- Side wall of a square vacuum chamber that lifts cartons.
- Datum: centre of the upper edge, z toward the carton.
- Plates of 122 and 118 square close the two ends. Four pillars at (±40, ±40) hold them 55 apart. Each end has a gasket set to 1.6.
- An ejector crosses the chamber along y at mid-height. It screws in with M20 × 1.5 at the −y side, and its tip, with an O-ring, seals in a 16 bore opposite.
- A vacuum switch and a release valve, both G1/8, go beside the ejector's head.
- Three spare M10 × 1 connections, plugged.
- Suction up to 75 kPa. The pillars carry the carton.

The pillars take the load and set the gaskets' squeeze, so the body only has to hold its shape against suction. A sawn length of standard square tube does that with no seam to leak: 6061-T6, 114.3 across with a 4.76 wall.

The length follows from the neighbours: 55 − 2 × 1.6 = 51.8. Even with no support from the gaskets, a wall that spans 104.8 between the corners sees only 0.5 × 0.075 × 104.8² / 4.76² = 18 MPa.

The wall is also thick enough to thread, so no bosses are needed. It gives three turns of M20 × 1.5 and five of G1/8. The far wall is reamed to 16, and the ejector's O-ring lies within its thickness. A sharp inner edge on the bore would cut that ring, a 13 × 2 that is 17 across as it enters. So the edge has a lead-in 1 long at 30° to the axis, which opens it to 17.15 and ends just short of the ring's groove. A 60° countersink reaches it through the ejector's hole opposite, before that is tapped.

The switch and valve stand one above the other, 32 to the side of the ejector, so the air inlet and both leads are on one face. The three plugged ports are in the other walls.

The model, in CadQuery:

```python
"""Gripper body. The vacuum chamber: a length of square tube that the ejector crosses."""

import math

import cadquery as cq

G18 = 9.728
GRIP_TUBE = 114.3
GRIP_WALL = 4.76
GRIP_CORNER = 8
GRIP_ROOM = 55
GRIP_GASKET_SET = 1.6
GRIP_H = GRIP_ROOM - 2 * GRIP_GASKET_SET
PLUG_D = 10
SPARE_PORTS = [(90, 40, 42), (0, 40, 42), (0, -8, 24)]  # wall by its angle, place along it and depth
SWITCH_PORT, RELEASE_PORT = (270, -32, 12), (270, -32, 38)
EJECTOR_D = 20
EJECTOR_TIP = 16
EJECTOR_LEAD_IN = 17.15  # across the 60° countersink that lets the ejector's O-ring into the far wall


def seat(wall, along, z):
    """Workplane on the outside of a wall, facing out, with its origin at the port."""
    a = math.radians(wall)
    out = cq.Vector(math.cos(a), math.sin(a), 0)
    side = cq.Vector(-math.sin(a), math.cos(a), 0)
    origin = out * (GRIP_TUBE / 2) + side * along + cq.Vector(0, 0, z)
    return cq.Workplane(cq.Plane(origin, side, out))


def square_bar(width, corner):
    return cq.Workplane("XY").rect(width, width).extrude(GRIP_H).edges("|Z").fillet(corner)


tube = square_bar(GRIP_TUBE, GRIP_CORNER).cut(
    square_bar(GRIP_TUBE - 2 * GRIP_WALL, GRIP_CORNER - GRIP_WALL)
)
tube = (
    tube.copyWorkplane(seat(270, 0, GRIP_H / 2))
    .pushPoints([(0, 0)])
    .hole(EJECTOR_D, GRIP_WALL)
)
tube = (
    tube.copyWorkplane(cq.Workplane("XZ", origin=(0, GRIP_TUBE / 2 - GRIP_WALL, GRIP_H / 2)))  # from inside the tube
    .pushPoints([(0, 0)])
    .cskHole(EJECTOR_TIP, EJECTOR_LEAD_IN, 60, GRIP_WALL)
)
for port in SPARE_PORTS:
    tube = tube.copyWorkplane(seat(*port)).pushPoints([(0, 0)]).hole(PLUG_D, GRIP_WALL)
for port in (SWITCH_PORT, RELEASE_PORT):
    tube = tube.copyWorkplane(seat(*port)).pushPoints([(0, 0)]).hole(G18, GRIP_WALL)

result = tube
```
